This is the upper half of a welded storage tank for R134a, carried on the scale of a service cart. Heights are from the joint with the lower half.

- **Lower half:** 219 mm outside, 2.66 mm wall, butt-welded to this part. A ring of 213.5 mm outside reaches 10 mm up into this half to line the two up.
- **Valve:** a steel boss on the axis. Its 34 mm round body spans heights of 186 to 206 mm.
- **Relief valve:** an equal boss, square to the surface, leaning 16° from the axis and centred 55 mm off it.
- **Volume:** about 6.5 L of the tank's 11 L.
- **Pressure:** the relief valve opens at 30 bar. The tank may stand at 60 °C.
- **Room:** the cabinet's wall is 130 mm from the axis, and the tank must not touch it, or the scale reads wrong.
- **Number:** 2,000 a year.

Pressure decides the shape: a straight cylinder that runs into a dished end, with no seam along the cylinder. The end has a crown radius of 200 mm and a knuckle of 36 mm, and the whole part is 202 mm high.

The wall is 2.66 mm of P355, a weldable pressure vessel steel with a yield of 355 MPa. At 30 bar the cylinder carries 3.0 × 108.2 / 2.66 = 122 MPa. The knuckle is worse: 3.0 × 198.7 / (2 × 2.66) × 1.34 = 150 MPa, where 1.34 is the usual factor for these radii.

It is deep-drawn. The blank is about twice as wide as the cup, which is the limit for a single draw, so it takes two.

Two 34.1 mm holes are pierced for the bosses. Both lie wholly in the crown, clear of the highly stressed knuckle, with about 21 mm of plate between them. The 0.1 mm of play lets the bosses drop in for welding.

The welded tank is stress relieved, and coated after its proof test.

The model, in CadQuery:

```python
"""Tank top."""

import math
import cadquery as cq

TANK_R = 109.5
TANK_WALL = 2.66
TANK_CROWN = 200
TANK_KNUCKLE = 36
TANK_SEAM = 288
TANK_TOP = 490
TANK_FORM = (TANK_R, TANK_CROWN, TANK_KNUCKLE)
BOSS_HOLE = 34.1
BOSS_H = 30
RELIEF_TURN, RELIEF_TILT = 12, -16


def dish_depth(r, crown, knuckle):
    return crown - math.sqrt((crown - knuckle) ** 2 - (r - knuckle) ** 2)


def dished(form, t, rim, top):
    """A cup with a torispherical end, open downward. Its form is the outside radii of wall, crown and knuckle."""
    solids = []
    for inset in (0, t):
        r, crown, knuckle = (radius - inset for radius in form)
        angle, apex = math.asin((r - knuckle) / (crown - knuckle)), (0, top - inset)
        shoulder, blend = (r, top - dish_depth(*form)), (crown * math.sin(angle), apex[1] - crown * (1 - math.cos(angle)))
        solids.append(
            cq.Workplane("XZ")
            .moveTo(0, rim)
            .lineTo(r, rim)
            .lineTo(*shoulder)
            .tangentArcPoint(blend, relative=False)
            .tangentArcPoint(apex, relative=False)
            .close()
            .revolve(360, (0, 0, 0), (0, 1, 0))
        )
    outside, inside = solids
    return outside.cut(inside)


def make_tank_cup(depth):
    return dished(TANK_FORM, TANK_WALL, 0, depth)


half = make_tank_cup(TANK_TOP - TANK_SEAM)
for turn, tilt in ((0, 0), (RELIEF_TURN, RELIEF_TILT)):
    bore = (
        cq.Workplane("XY")
        .cylinder(BOSS_H, BOSS_HOLE / 2)
        .translate((0, 0, TANK_CROWN))
        .rotate((0, 0, 0), (0, 1, 0), tilt)
        .rotate((0, 0, 0), (0, 0, 1), turn)
        .translate((0, 0, TANK_TOP - TANK_SEAM - TANK_CROWN))
    )
    half = half.cut(bore)

result = half
```
